The wheel nut of a robotic mower must be hidden from view and from clippings, yet stay within reach for service. Measured from the wheel's outer face, the wheel has a round recess 55 mm across and 12 mm deep, from which three channels, 27 mm wide at the middle and 21 mm at their ends, run out to a radius of 80 mm. The recess's floor is 3 mm thick and has two slots, 7.8 mm long, on opposite sides, between radii of 14.3 and 18.1 mm. The channels are evenly spaced, one of them square to the line through the two slots. The shaft's end stands 1 mm proud of the face; the cover may stand 15 mm proud. It faces sun, knocks and wet grass, and 120,000 are needed a year.

Snapping it on saves screws on a part that only covers, so the slots get two hooks. Each is 7 mm wide with a 0.7 mm barb that passes under the floor. To enter, a hook bends about 0.6 mm over some 18 mm of length; at 2.6 mm thick that strains it by 1.5 × 2.6 × 0.6/18² = 0.7%, which ASA bears repeatedly. The barbs are sloped on both sides, so the cap can be prised off again.

The middle rises 9 mm above the wheel's face. With a 2.2 mm wall, nearly 6 mm of air remains over the shaft's end. Three arms lie in the channels out to a radius of about 75 mm and keep the cap from turning; a shallow groove runs along each.

ASA holds up in the sun. The mould needs a small slide for the notch behind each barb.

CAD program (CadQuery, mm):

```python
"""Hub cap."""

import math
import cadquery as cq

DISH_DEPTH = 12
SPOKES = (90, 210, 330)
CAP_R = 17.5
CAP_RISE = 9
SPOKE_R = 76.5
SPOKE_W = (21, 15)
HOOK_R, HOOK_W, HOOK_T, BARB = 18, 7, 1.6, 0.7


def lean(height, draft):
    return abs(height) * math.tan(math.radians(draft))


def oblong(length, width, z0, z1, draft, x=0):
    """A block that has its full size at z0 and narrows toward z1."""
    inset = lean(z1 - z0, draft)
    return (
        cq.Workplane("XY", origin=(x, 0, z0))
        .rect(length, width)
        .workplane(offset=z1 - z0)
        .rect(length - 2 * inset, width - 2 * inset)
        .loft(ruled=True)
    )


def spun(profile):
    """A profile of (r, z) turned about z."""
    return cq.Workplane("XZ").polyline(profile).close().revolve(360, (0, 0, 0), (0, 1, 0))


def turned(shape, angle):
    return shape.rotate((0, 0, 0), (0, 0, 1), angle)


def spoke_plan(widths, r0, r1, inset, z):
    """The spoke's outline at height z, moved inward by inset, with its outer corners rounded."""
    slope = (widths[1] - widths[0]) / 2 / (r1 - r0)
    start, end = r0 + inset, r1 - inset
    w0, w1 = [widths[0] / 2 + slope * (x - r0) - inset * math.hypot(1, slope) for x in (start, end)]
    wire = cq.Wire.makePolygon([(start, -w0, z), (end, -w1, z), (end, w1, z), (start, w0, z)], close=True)
    outer = [v for v in wire.Vertices() if v.X > (r0 + r1) / 2]
    return wire.fillet2D(max(3 - inset, 0.4), outer)


def cap_form(wall):
    floor = -DISH_DEPTH - wall
    crown = spun([(0, floor - 1), (90, floor - 1), (90, -wall), (0, CAP_RISE - 1.5 - wall)])
    widths = (SPOKE_W[0] + 3, SPOKE_W[1] + 3)
    levels = [(floor, wall), (10, wall + lean(10 - floor, 6))]
    plans = [spoke_plan(widths, 0, SPOKE_R - 1.5, inset, z) for z, inset in levels]
    spoke = cq.Workplane(obj=cq.Solid.makeLoft(plans, True)).intersect(crown)
    form = spun([(0, floor), (CAP_R + 8 - wall, floor), (CAP_R + 7.5 - wall, -4 - wall / 3), (CAP_R - wall / 2, CAP_RISE - wall), (0, CAP_RISE - wall)])
    for a in SPOKES:
        form = form.union(turned(spoke, a))
    return form


catch = -DISH_DEPTH - 3.1
groove = spun([(CAP_R + 4, CAP_RISE), (CAP_R + 4, CAP_RISE - 4.2), (SPOKE_R - 8, 0.8), (SPOKE_R - 7.5, CAP_RISE)])
groove = groove.intersect(oblong(80, 7, CAP_RISE, -1, draft=6, x=45))
hook = [(HOOK_R - HOOK_T, catch - 3), (HOOK_R - 0.4, catch - 3), (HOOK_R + BARB, catch - 0.9), (HOOK_R + BARB, catch - 0.4), (HOOK_R, catch), (HOOK_R, -DISH_DEPTH),
        (HOOK_R + BARB, -DISH_DEPTH), (HOOK_R + BARB + 0.2, 4), (HOOK_R - HOOK_T - 0.3, 7.5)]
hook = (
    cq.Workplane("XZ")
    .polyline(hook)
    .close()
    .extrude(2 * HOOK_W, both=True)
    .intersect(oblong(100, HOOK_W + 0.4, 8, catch - 4, draft=0.5))
)

cap = cap_form(0).cut(cap_form(2.2))
for a in SPOKES:
    cap = cap.cut(turned(groove, a))
cap = cap.union(hook).union(turned(hook, 180))  # the barbs are sloped, so that the cap can be prised off

result = cap
```
